Close the open side of a small aluminium connector box that rides on a linear stage. Inside are a sensor board and a motor plug on 160 V, so fingers and dust must stay out. The box is earthed, and its threads are free of anodising.

The open face is flat, 57 mm wide and 58.5 mm high. From its lower corner nearest the stage, M3 threads 5 mm deep stand 9 and 48 mm across, 3 and 55 mm up. The arm above the box overhangs this face by 2 mm; cables move nearby, so nothing should stand more than 5 mm off the face.

It comes off for service. No load except the shaking of fast moves. 400 a year.

A flat sheet does the whole job, so it is cut by laser in one operation, holes included, with no bending and no tooling.

I use 2 mm of 5052. It then lies flush with the arm's side above, and it is stiff enough to stay flat between screws up to 52 mm apart. With M3 × 6 screws and a 0.5 mm toothed washer under each head, 3.5 mm of thread engages and the tips stop short of the bottom of the 5 mm threads. Button heads, 1.65 mm high, keep the whole stack to 4.15 mm, within the 5 mm allowed.

The outline matches the box's face on three sides, with 1 mm corner radii so that no sharp point meets a cable or a hand. The upper edge lies 0.5 mm lower than the face's, which makes the lid 58 mm high. The overhanging arm's underside is level with the top of the face, so a lid of the full 58.5 mm would have no gap there, and would jam if its edge sat more than 0.2 mm too high on its screws. The lid still overlaps the box's 7 mm upper rim by 6.5 mm, so the box stays covered. The holes are 3.4 mm, which gives the screws 0.4 mm of room to line up. Anodising matches the lid to the box, but it also insulates. With plain screws alone nothing surely earths the lid, and a loose motor wire could put 160 V on it. So I put a toothed washer under each of the four heads: the washers bite through to the metal and earth the lid through the screws and the box's bare threads.

CAD program (build123d, mm):

```python
"""Box lid, flat. x runs away from the stage and y upward; the face's lower corner nearest the stage is at (31, 8), and z = 0 lies on the box"""

from build123d import *

CLEAR = {2.5: 2.9, 3: 3.4, 4: 4.5, 5: 5.5, 6: 6.6}
FLANGE_UNDER = 66.5
ARM_LENGTH = 88
BOX_NEAR = 31
BOX_UNDER = 8
BOX_SILL = 6
BOX_ROOF = 7
LID = 2
LID_GAP = 0.5  # under the arm, which overhangs the face
LID_SCREWS_Y = (40, 79)


def grid(xs, ys):
    return [(x, y) for y in ys for x in xs]


def lid_screws():
    return grid(LID_SCREWS_Y, (BOX_UNDER + BOX_SILL / 2, FLANGE_UNDER - BOX_ROOF / 2))


with BuildPart() as lid:
    with BuildSketch():
        with Locations((BOX_NEAR, BOX_UNDER)):
            RectangleRounded(ARM_LENGTH - BOX_NEAR, FLANGE_UNDER - LID_GAP - BOX_UNDER, 1, align=Align.MIN)
        with Locations(lid_screws()):  # a toothed washer under each head earths the lid
            Circle(CLEAR[3] / 2, mode=Mode.SUBTRACT)
    extrude(amount=LID)

result = lid.part
```
